Please design the bracket on which a 20 kg refrigerator door stands and turns. It fastens to the front of a flat steel plate, which is our datum face, below the cabinet.

The hinge axis is 39 mm in front of that face. The hinge pin has an M8 stem, and its shoulder must sit 145.5 mm above the floor. A stop screw, M6, stands 24 mm to the left of the axis on the same level. Both take lock nuts from below. The plate has three 6.6 mm holes: 1.5 and 43.5 mm left of the axis at 126 mm height, and 22.5 mm left at 120.5 mm.

The door and its stop plate sweep from 149 mm upward. Castor pedals swing below 110 mm. Stay within the door's outline: 22 mm to the right of the axis and 29 mm in front.

The door's weight is 196 N, plus 38 N sideways. Held against its stop, the door adds a twist of 13.4 N m about the axis. Floor water may splash the part. Annual quantity: 2,000.

A level seat for the pin and an upright face for the plate make an angle: one laser-cut blank with one fold, in 4 mm S355, zinc plated. The upright leg points down, because the door sweeps just above the seat. It ends at 113 mm, above the castor pedals.

The seat is 70 mm wide. The pin stands 35 mm in front of the leg, so the weight bends the section at the fold: 196 N × 35 mm / (70 × 4² / 6) = 37 MPa. Beside the leg's slots only 32 mm of width remain: 196 N × 37 mm / (32 × 4² / 6) = 85 MPa. Both leave a margin for someone leaning on the open door. The stop's twist acts across the seat's full width, where it is stiff: 13,400 / (4 × 70² / 6) = 4 MPa.

In the seat are holes of 8.2 mm for the pin and 6.2 mm for the stop screw. In the leg only the middle hole is round and sets the position sideways. The outer two are level slots, 19 mm long, so errors in hole spacing do not matter.

The inside bend radius equals the thickness, 4 mm. The front corners are rounded to 8 mm.

The model, in CadQuery:

```python
"""Hinge angle.

x runs to the right from the cabinet's middle, z upward from the floor.
The plate's front face, the datum, lies at y = -4; the front is toward -y.
"""

import cadquery as cq

M6_CLEAR = 6.6
PIVOT = (326.5, -43)
HINGE_FOOT, ANGLE_X, SEAT_Z = 113, 304, 145.5
HINGE_T = 4
STOP_R = 24
ANGLE_SCREWS = [(ANGLE_X + x, z) for x, z in ((-21, 126), (0, 120.5), (21, 126))]
STOP_PIN = (PIVOT[0] - STOP_R, PIVOT[1])


def section(x, y0, y1, z0, z1, t, r):
    """Cross-section of a folded sheet: a flat top with a flange down its north side."""
    back = r + t
    return (
        cq.Workplane("YZ", origin=(x, 0, 0))
        .moveTo(y0, z1)
        .lineTo(y1 - back, z1)
        .tangentArcPoint((y1, z1 - back), relative=False)
        .lineTo(y1, z0)
        .lineTo(y1 - t, z0)
        .lineTo(y1 - t, z1 - back)
        .tangentArcPoint((y1 - back, z1 - t), relative=False)
        .lineTo(y0, z1 - t)
        .close()
    )


angle = section(ANGLE_X, -58, -HINGE_T, HINGE_FOOT, SEAT_Z, HINGE_T, HINGE_T).extrude(35, both=True)
angle = angle.edges("|Z and <Y").fillet(8)

angle = (
    angle.copyWorkplane(cq.Workplane("XZ", origin=(0, -2 * HINGE_T, 0)))
    .pushPoints(ANGLE_SCREWS[1:2])
    .hole(M6_CLEAR, HINGE_T)
    .pushPoints(ANGLE_SCREWS[::2])
    .slot2D(19, M6_CLEAR)
    .cutBlind(-HINGE_T)
)

result = (
    angle.copyWorkplane(cq.Workplane("XY", origin=(0, 0, SEAT_Z)))
    .pushPoints([STOP_PIN])
    .hole(6.2, HINGE_T)
    .pushPoints([PIVOT])
    .hole(8.2, HINGE_T)
)
```
